- Job: close the underside of a small servo's case over its circuit board, and take the heads of the screws that clamp the whole case.
- Datum: the joint face with the case, x from the case's middle, heights up.
- Case: outline 40 x 20 mm with 0.8 mm corner chamfers; round-ended socket, R8.75 about x = ±10, 1.4 mm deep. A rebate 0.4 mm deep round it holds a 0.5 mm seal cord.
- Screws: four M2 x 30 at (±17.6, ±7.6), heads 3.8 across and 2 high. Their threads lie from +22.5 to +30 and need at least 6 mm of engagement.
- Board: round-ended, R7.7; it and its parts need free space down to -2.1, above a 0.2 mm insulating film.
- Cable grommet at the -x end: up to 8 mm wide, its underside at +0.4.
- Dust and splash; heads must not stand out.
- Yearly need: 1,500.

The screws set the thickness. A head 2 mm high in a 2.1 mm counterbore lies just below the surface, and 0.9 mm of metal under it puts the tip at +29.1. That engages 6.6 mm of thread and stays 0.9 mm short of its end. The plate is therefore 3 mm thick.

It is milled from 6061-T6 bar in two set-ups and anodised black, which needs no casting die at this volume.

A lip of R8.72 locates it with 0.03 mm of play. The lip is 1.2 mm high in a 1.4 mm socket, so the flat faces meet first and squeeze the seal. Inside, an R8 tray goes down to -2.3: room for the film and the board's parts, over a 0.7 mm floor. The lip's wall is 0.72 mm.

At the -x end the lip is cut down to +0.4 over 8 mm, where it presses on the grommet. The 4 mm counterbores leave 0.4 mm to the sides and ends, and 0.1 mm at the very bottom, where the edge is chamfered.

CAD program (FreeCAD, mm):

```python
"""Bottom cover. Heights count from its underside, so the joint face lies at z = 3."""

import FreeCAD as App
import Part
from FreeCAD import Vector

LENGTH, WIDTH, CORNER = 40, 20, 0.8
BOTTOM_Z = 3
END_X = 10  # centres of the round ends of lip and tray
SCREW_X = 17.6
SCREW_Y = 7.6
SCREW_HOLE = 2.2
SCREW_SPOTS = [(sx * SCREW_X, sy * SCREW_Y) for sx, sy in ((-1, -1), (1, -1), (1, 1), (-1, 1))]
HEAD_BORE = 4
HEAD_Z = 2.1
LIP_R = 8.72
LIP_H = 1.2
LEAD_IN = 0.3
SEAL_DEPTH = 0.4
TRAY_R, TRAY_Z, FOOT_EDGE = 8, 0.7, 0.3
NOSE_W = 8


def oval(radius, z):
    """The round-ended outline of lip and tray."""
    a = Vector(-END_X, -radius, z)
    b = Vector(END_X, -radius, z)
    c = Vector(END_X, radius, z)
    d = Vector(-END_X, radius, z)
    return Part.Face(Part.Wire([
        Part.LineSegment(a, b).toShape(),
        Part.Arc(b, Vector(END_X + radius, 0, z), c).toShape(),
        Part.LineSegment(c, d).toShape(),
        Part.Arc(d, Vector(-END_X - radius, 0, z), a).toShape(),
    ]))


def footprint():
    x, y = LENGTH / 2, WIDTH / 2
    points = [
        Vector(-x + CORNER, -y, 0),
        Vector(x - CORNER, -y, 0),
        Vector(x, -y + CORNER, 0),
        Vector(x, y - CORNER, 0),
        Vector(x - CORNER, y, 0),
        Vector(-x + CORNER, y, 0),
        Vector(-x, y - CORNER, 0),
        Vector(-x, -y + CORNER, 0),
    ]
    return Part.Face(Part.makePolygon(points + points[:1]))


cover = footprint().extrude(Vector(0, 0, BOTTOM_Z))
cover = cover.makeChamfer(FOOT_EDGE, [e for e in cover.Edges if e.CenterOfMass.z < 0.01])

lip = oval(LIP_R, BOTTOM_Z).extrude(Vector(0, 0, LIP_H))
lip_top = [e for e in lip.Edges if e.CenterOfMass.z > BOTTOM_Z + LIP_H - 0.01]
lip = lip.makeChamfer(LEAD_IN, lip_top)
cover = cover.fuse(lip).removeSplitter()

cover = cover.cut(oval(TRAY_R, TRAY_Z).extrude(Vector(0, 0, BOTTOM_Z + LIP_H)))

# the lip is lowered under the grommet
cover = cover.cut(Part.makeBox(
    LENGTH / 4, NOSE_W, LIP_H,
    Vector(-LENGTH / 2 - LENGTH / 8, -NOSE_W / 2, BOTTOM_Z + SEAL_DEPTH),
))

for x, y in SCREW_SPOTS:
    cover = cover.cut(Part.makeCylinder(HEAD_BORE / 2, HEAD_Z, Vector(x, y, 0)))
    cover = cover.cut(Part.makeCylinder(SCREW_HOLE / 2, BOTTOM_Z, Vector(x, y, 0)))

result = cover.removeSplitter()
Part.show(result)
```
